The oil filling point of a vacuum pump needs a removable stopper, 300 a year, that also carries the dipstick and is drawn out by hand. Measured from the top face of the upright filler barrel, which is 15 mm across, there is an 8 mm bore with a recess 13 mm across and 1.5 mm deep for a 9 × 2 mm O-ring, and the dipstick, a 4 mm stainless rod 44 mm long, must end 42 mm down; a screw cap with a 15 mm bore and a 10.2 mm hole in its end presses the stopper down and comes off over it. It meets hot oil and high vacuum, and the seal must not depend on how hard the cap is tightened.

A seal that does not depend on the user's hand needs a metal stop. I turn the plug from stainless 304, which withstands the oil and can be brazed to the dipstick.

A flange 14.5 mm across and 4 mm thick lands on the barrel's end, outside the O-ring's recess. The 2 mm ring is then always squeezed to 1.5 mm, or 25%, however hard the cap is turned. The flange clears the cap's bore by 0.25 mm a side.

Below it, a pilot of 7.8 mm and 4 mm long centres the plug in the 8 mm bore. The dipstick's socket is 4.1 mm wide, which leaves 0.05 mm a side for brazing. It is 6 mm deep and ends 2 mm up inside the flange, so the rod sits at its proper height and there is no way through for air.

Above, a 10 mm stem guides the cap, followed by a 6 mm tip. Together they stand 15 mm over the flange, enough for fingers to draw the plug once the cap is off.

The model, in OpenSCAD:

```openscad
// Fill plug.

$fn = 96;

SLIP = 0.1;
EDGE = 0.5;
FILL_BORE_R = 4;
STEM_R = 5;
STEM_H = 11;
TIP_R = 3;
FILL_TIP = 19;
FLANGE_R = 7.25;
FLANGE_T = 4;
PILOT_L = 4;
STICK_R = 2;
STICK_IN = 6;
BRAZE = 0.05;
eps = 0.01;

// Cylinder with a chamfered top edge.
module chamfered_cylinder(r, h) {
    rotate_extrude()
        polygon([[0, 0], [r, 0], [r, h - EDGE], [r - EDGE, h], [0, h]]);
}

// Its flange squeezes the O-ring and stops on the barrel's end.
module plug(tip) {
    cylinder(r = FLANGE_R, h = FLANGE_T);
    chamfered_cylinder(STEM_R, STEM_H);
    chamfered_cylinder(TIP_R, tip);
    translate([0, 0, -PILOT_L])
        cylinder(r = FILL_BORE_R - SLIP, h = PILOT_L + eps);
}

difference() {
    plug(FILL_TIP);
    translate([0, 0, -PILOT_L - eps])
        cylinder(r = STICK_R + BRAZE, h = STICK_IN + eps);
}
```
